This nut holds a propeller on a camera drone. The rotor turns anticlockwise seen from above, at up to 11,400 rpm. Take the top of the washer under the nut as datum: the washer is 10 mm across, and a 5 mm stud with 0.8 mm thread pitch stands 6 mm above it. Nothing limits the height above.

Propeller drag, up to 0.31 N m, must tighten the nut and never loosen it. Hire crews change propellers in fields, with an ordinary spanner. They drop nuts in the grass and need to find them again. People also reach over stopped rotors, so no sharp point or loose edge. Quantity is 1,200 a year.

Drag pushes an anticlockwise propeller clockwise against its stud, which tightens an ordinary right-hand thread. So the nut is tapped M5 × 0.8, 7.5 mm deep. The stud enters 6 mm and cannot bottom, because the thread runs 1.5 mm deeper. The core hole goes on to 9.5 mm to give the tap room.

It is round and small, so it is turned from 6061-T6 bar and runs true at speed. The base is 12 mm across and covers the 10 mm washer. Above a 6 mm skirt the nose curves in smoothly to a 3 mm flat at 14 mm height, so there is no point to catch a hand.

Two flats 10 mm apart take a common spanner. They start 4 mm up, which leaves a full round collar to press on the washer. Red anodising makes a dropped nut easy to see in grass.

The model, in build123d:

```python
"""Spinner nut."""

import math
from build123d import *

ON_BASE = (Align.CENTER, Align.CENTER, Align.MIN)
STUD_D = 5
STUD_PITCH = 0.8
SPINNER_D, SPINNER_H, SPINNER_SKIRT, SPINNER_TIP_D, SPINNER_FLATS = 12, 14, 6, 3, 10
SPINNER_THREAD, SPINNER_DRILL, SPINNER_COLLAR = 7.5, 9.5, 4


def tan(degrees):
    return math.tan(math.radians(degrees))


def drill_point(d):
    return d / 2 / tan(59)


def spinner_nose_r():
    """The ogive that leaves the skirt without a crease."""
    drop, rise = (SPINNER_D - SPINNER_TIP_D) / 2, SPINNER_H - SPINNER_SKIRT
    return (drop**2 + rise**2) / (2 * drop)


core, skirt, tip = (STUD_D - STUD_PITCH) / 2, (SPINNER_D / 2, SPINNER_SKIRT), (SPINNER_TIP_D / 2, SPINNER_H)
with BuildPart() as nut:
    with BuildSketch(Plane.XZ):
        with BuildLine():
            Polyline(tip, (0, SPINNER_H), (0, SPINNER_DRILL + drill_point(2 * core)), (core, SPINNER_DRILL), (core, SPINNER_THREAD),
                     (STUD_D / 2, SPINNER_THREAD), (STUD_D / 2, 0), (SPINNER_D / 2, 0), skirt)
            RadiusArc(skirt, tip, -spinner_nose_r())
        make_face()
    revolve(axis=Axis.Z)
    with Locations((0, 0, SPINNER_COLLAR)), GridLocations(0, SPINNER_FLATS + SPINNER_D, 1, 2):  # spanner flats
        Box(SPINNER_D, SPINNER_D, SPINNER_H, align=ON_BASE, mode=Mode.SUBTRACT)

result = nut.part
```
